Loose steel slats, 3 mm thick and 80 mm high, stand on edge at a pitch of 70 mm and carry the sheet on a laser cutting table. Design the piece that holds eleven of them upright across a bay 760 mm wide, between two vertical steel faces. Taking the slats' tops as zero, their undersides are at -80 mm, and the supporting faces reach down to -145 mm. The slat spacing must continue unbroken into the next bay, whose centre is 770 mm away. A full bay puts up to 2 kN on the piece. Operators lift burnt slats out by hand, among slag. The yearly quantity is 3600.

Slats have to come out by hand, so they drop into open slots and nothing clamps them. A laser cuts the whole piece from 5 mm S235 in one pass: 760 x 100 mm with eleven slots.

The slots are 3.6 mm wide, 0.6 mm more than a slat, which leaves room for some slag and slight warping. They are 35 mm deep, nearly half the slat's height, so a slat can't tip over. Eleven pitches of 70 mm are 770 mm, the same as the bays, so the spacing runs on past the wall between them.

The upper edge is 45 mm below the sheet, away from the hottest part of the beam. Under the slots 65 mm of height remain. With 2 kN spread over 760 mm the moment is 190,000 N mm, on 5 x 65² / 6 = 3520 mm³: 54 MPa. The ends are welded to the two faces.

The part in build123d (millimetres):

```python
"""Comb. y points up from its upper edge, which lies 45 mm below the slats' tops."""

from build123d import *

BEARER = (10, 120)
BEARER_PITCH = 770
COMB_H = 100
COMB_T = 5
SLAT = (1560, 80, 3)
SLAT_PITCH = 70
SLAT_SEAT = 35
SLATS_A_COMB = 11
CUT = Mode.SUBTRACT

half = (BEARER_PITCH - BEARER[0]) / 2
with BuildPart() as p:
    with BuildSketch():
        Rectangle(2 * half, COMB_H, align=(Align.CENTER, Align.MAX))
        with GridLocations(SLAT_PITCH, 0, SLATS_A_COMB, 1):
            Rectangle(SLAT[2] + 0.6, 2 * SLAT_SEAT, mode=CUT)
    extrude(amount=COMB_T)

result = p.part
```
